This cover closes the underside of a turbopump against 1 bar. Datum is its outer face, z = 0, and the pump's axis.

It lies in a Ø67 recess whose floor is at z 4.55. It must clamp a bearing carrier whose Ø44 flange faces it at z 4.5, and press an O-ring just outside that flange (44 mm bore, 1.5 mm cord). Inside the carrier's Ø19.12 bore sits a bearing, underside at z 11, whose outer ring spans Ø15.4 to Ø19. A shock may push it down; stop it after 0.1 mm. A spinning nut, 8 across flats, reaches down to z 5.9 and the shaft's end to z 5.

Three M3 threads from 30° and three M4 from 90° lie on Ø56; the M4 screws also hold a flat plate underneath. About 230 N stands on the cover. Yearly need: 1,200.

A turned 6061 disc, Ø66 and 4.5 mm thick, does most of this. Its top face meets the carrier at z 4.5, 0.05 mm before it would reach the recess floor, so the screws clamp the carrier first.

A ring-shaped boss, Ø16 to Ø18.8, rises to z 10.9. It stands 0.1 mm below the bearing and can touch only the outer ring. Within it a well goes down to z 3.5, which leaves 1.5 mm under the shaft's end. The 3.5 mm floor is ample for the atmosphere: 1.24 × 0.1 × 23.5² / 3.5² = 6 MPa out to the O-ring.

The M3 holes are countersunk, because the plate needs a flat face. The M4 holes are plain Ø4.5, as those screws pass through to the housing. The holes are milled after turning.

CAD program (CadQuery, mm):

```python
"""Bottom cover."""

import cadquery as cq

COVER_R, COVER_T, COVER_SCREW_R = 33, 4.5, 28
END_PLAY = 0.1
BASE_TAPS = [(3, 30, 7), (4, 90, 8)]  # thread, first angle, depth
BEARING_R = 9.5
LOWER_Z = 11
SHOULDER_R = 8

COVER_BOSS = LOWER_Z - END_PLAY
COVER_GROOVE = [(COVER_R, 3), (COVER_R - 0.5, 3), (COVER_R - 0.5, 2), (COVER_R, 2)]
COVER_OUT = [
    (BEARING_R - 0.1, COVER_BOSS),
    (BEARING_R - 0.1, COVER_T),
    (COVER_R, COVER_T),
    *COVER_GROOVE,
    (COVER_R, 0),
]
COVER_WELL = 3.5

cover = (  # its boss is the lower bearing's back stop
    cq.Workplane("XZ")
    .polyline(COVER_OUT + [(0, 0), (0, COVER_WELL), (SHOULDER_R, COVER_WELL), (SHOULDER_R, COVER_BOSS)])
    .close()
    .revolve(360, (0, 0, 0), (0, 1, 0))
)

# seen from below, the angles run the other way
cover = (
    cover.faces("<Z")
    .workplane(origin=(0, 0, 0))
    .polarArray(COVER_SCREW_R, -BASE_TAPS[0][1], 360, 3)
    .cskHole(2 * 1.7, 2 * 3.45, 90)
    .polarArray(COVER_SCREW_R, -BASE_TAPS[1][1], 360, 3)
    .hole(2 * 2.25)
)

result = cover
```
